- This part closes one end of a press table: it ties the table's two channels together, guides them on an upright and rests on the pin that carries that end.
- Datum: the middle of the upright's back; outward is positive.
- Upright: 90 mm front to back, 44 mm outward, back corners rounded 10 mm. The opposite upright stands 470 mm away.
- Channels: 65 mm high, one on each side of the upright, 105 mm apart inside. Their undersides are level with the top of the pin.
- Pin: 18 mm across, running front to back, axis at +20 mm. It passes through both flanges of the upright.
- Load: 59 kN down on the pin, half on each side of the upright.
- To change height, a user lifts one end at a time by 88 mm. The table must not jam.
- Loose plates lie on top of the channels.
- Damp workshop; 6,000 a year.

The pin bends less the closer the table bears to the upright. I therefore put a U round the upright and let its legs rest on the pin. Their middle is 6.5 mm from the middle of the upright's flange; the channels' webs alone would bear at about 12 mm and nearly double the bending.

The U is cut and bent from 6 mm S355. It is 105 mm wide outside, to fit between the channels, and 93 mm inside, which leaves 1.5 mm on each side of the upright. The legs are 38 mm long and reach 10.5 mm past the pin's axis.

Its height of 28 mm lets the table tilt. The inner faces of the two ends are 467 mm apart, so their diagonal is √(467² + 28²) = 467.8 mm, and that passes between uprights 470 mm apart. At the channels' full 65 mm it would be 471.5 mm, and the table would jam.

It is welded in flush with the channels' undersides. The round pin will press shallow flats into the legs.

The part in build123d (millimetres):

```python
"""Bed end. A U that ties the channels, centres them on an upright and bears on the pin close beside it; origin at the middle of its back"""

from build123d import *

BED_GAP = 105
BED_END_H = 28
BED_END_W = 38
BED_END_T = 6
BED_END_R = 9


def u_section(width, legs, t, r):
    """A bent U with its back on x = 0 and its legs toward +x."""
    with BuildSketch() as section:
        Rectangle(legs, width, align=(Align.MIN, Align.CENTER))
        with Locations((t, 0)):
            Rectangle(legs, width - 2 * t, align=(Align.MIN, Align.CENTER), mode=Mode.SUBTRACT)
        fillet(section.vertices().group_by(Axis.X)[1], r)
        fillet(section.vertices().group_by(Axis.X)[0], r + t)
    return section.sketch


with BuildPart() as end:
    extrude(u_section(BED_GAP, BED_END_W, BED_END_T, BED_END_R), amount=BED_END_H / 2, both=True)

result = end.part
```
